This bracket carries a water-jet valve and nozzle out from a robot's tool flange. The datum is the centre of the flange: x points away from the robot, and z runs along the nozzle toward the cut.

Two blocks show flat sides in the same plane, y = −20, facing −y. The near one, fixed to the flange, spans x = 52 to 166 and z = 36 to 64, with M6 threads at (122, 50) and (158, 50). The far one grips the nozzle at x = 262. It spans z = 46 to 110, with M6 threads at (222, 58) and (222, 90).

The far block, valve and nozzle weigh 2.4 kg, and the robot accelerates them at up to 3 g in any direction. The jet pushes back with 25 N. The valve's coiled pressure tube is clamped to the far block as well, and loads it with up to 8 N m as the wrist turns. Everything gets wet. The annual need is 300.

Both blocks offer faces in one plane, so a flat plate joins them without a bend.

The worst load is sideways, across the plate. There 2.4 × 3 × 9.81 = 71 N acts 104 mm beyond the second screw, which makes 7.4 N m, and the tube can add its 8 N m. At that screw the plate is about 57 mm deep and 10 mm thick. Less the screw hole, 15.4 N m gives 18 MPa. The jet pushes in the plate's own plane and adds less than 1 MPa, so the thickness serves stiffness more than strength.

The outline widens from the near block's two screws in a row to the far block's two screws one above the other. The upper and lower edges slope with that step, so the plate keeps its depth between the blocks. All corners are rounded by 6 mm.

The four holes are 6.6 mm. 6061 plate is light at the end of the arm. It is laser cut, drilled, tumbled and anodised.

The model, in FreeCAD:

```python
"""Head link."""

import math

import FreeCAD as App
import Part
from FreeCAD import Vector

PY = Vector(0, 1, 0)
NY = Vector(0, -1, 0)

CLEAR = {3: 3.4, 4: 4.5, 5: 5.5, 6: 6.6, 8: 9, 10: 11, 12: 13, 16: 18}
ADAPTER = 72
BAR = (52, 166, -20, 20, ADAPTER / 2, 64)
LINK, LINK_T = [(114, 38, 6), (140, 16, 6), (172, 14, 6), (236, 52, 6), (236, 98, 6), (208, 98, 6), (140, 62, 6), (114, 62, 6)], 10
LINK_SCREWS = [(122, 50), (158, 50), (222, 58), (222, 90)]


def outline(y, corners):
    """A face in x and z at this y, through corners (x, z, radius)."""
    points = [Vector(x, y, z) for x, z, r in corners]
    arcs = []
    for i, p in enumerate(points):
        r = corners[i][2]
        back = (points[i - 1] - p).normalize()
        ahead = (points[(i + 1) % len(points)] - p).normalize()
        half = back.getAngle(ahead) / 2
        reach = r / math.tan(half)
        middle = p + (back + ahead).normalize() * (r / math.sin(half) - r)
        arcs.append((p + back * reach, middle, p + ahead * reach))
    edges = []
    for i, (start, middle, end) in enumerate(arcs):
        edges.append(Part.LineSegment(arcs[i - 1][2], start).toShape())
        edges.append(Part.Arc(start, middle, end).toShape())
    return Part.Face(Part.Wire(edges))


link = outline(BAR[2], LINK).extrude(NY * LINK_T)
link = link.cut([Part.makeCylinder(CLEAR[6] / 2, LINK_T, Vector(x, BAR[2] - LINK_T, z), PY) for x, z in LINK_SCREWS])

result = link
Part.show(result)
```
